We need a lid for the middle of a gripper's top face, where three jaw guides meet and a greased wedge moves up and down. It keeps chips out and grease in.

Datum is the axis and the housing's top face. The housing offers three M2.5 threads, 6 mm deep, at r9.5 and 30°, 150° and 270°. Jaws slide out at 90°, 210° and 330°; their inner steps pass 0.1 mm below the top face, and the wedge comes up to 0.35 mm below it. The customer's fingers stand on the jaws from r11.3 outward and rise past the lid. Behind each thread a pusher bore begins at r13.8 and must stay open.

No load beyond knocks from workpieces; oil mist. 1,500 a year, and nothing may stand more than 3 mm above the housing.

A flat lid with no load is a sheet part: 2 mm DC01, laser-cut, then drilled and countersunk in a jig, tumbled and blackened. The underside stays flat, since the jaws pass only 0.1 mm below it.

The outline follows the neighbours. It is a 26 mm circle, which ends 0.8 mm short of the pusher bores. Three flats at 11 mm face the jaws and leave 0.3 mm to the closed fingers. A full circle would reach 13 mm and foul them. The corners of the flats are rounded to 3 mm.

Countersunk M2.5 × 6 screws sit 0.15 mm below the surface, so nothing catches a workpiece. They reach about 4 mm into the threads. The upper edge has a 0.2 mm chamfer.

CAD program (CadQuery, mm):

```python
"""Top plate."""

import cadquery as cq

JAW_ANGLES = (90, 210, 330)
LAND = 60  # from a jaw to the middle of the land beside it
LAND_ANGLES = tuple((a + LAND) % 360 for a in JAW_ANGLES)
PLATE_D, PLATE_FLAT_R, PLATE_CORNER, PLATE_T = 26, 11, 3, 2
PLATE_SCREW_R, PLATE_HOLE_D = 9.5, 2.7
PLATE_EDGE, PLATE_SINK = 0.2, 0.15
PLATE_SCREW_HEAD = 5  # DIN 7991

# a triangle's corners lie twice as far out as its flats
flats = (
    cq.Workplane("XY")
    .polygon(3, 4 * PLATE_FLAT_R)
    .extrude(PLATE_T)
    .rotate((0, 0, 0), (0, 0, 1), LAND_ANGLES[0])
)

plate = (
    cq.Workplane("XY")
    .circle(PLATE_D / 2)
    .extrude(PLATE_T)
    .intersect(flats)
    .edges("|Z")
    .fillet(PLATE_CORNER)
    .faces(">Z")
    .edges()
    .chamfer(PLATE_EDGE)
    .faces(">Z")
    .workplane(origin=(0, 0, PLATE_T))
    .polarArray(PLATE_SCREW_R, LAND_ANGLES[0], 360, len(LAND_ANGLES))
    .cskHole(PLATE_HOLE_D, PLATE_SCREW_HEAD + 2 * PLATE_SINK, 90)
)

result = plate
```
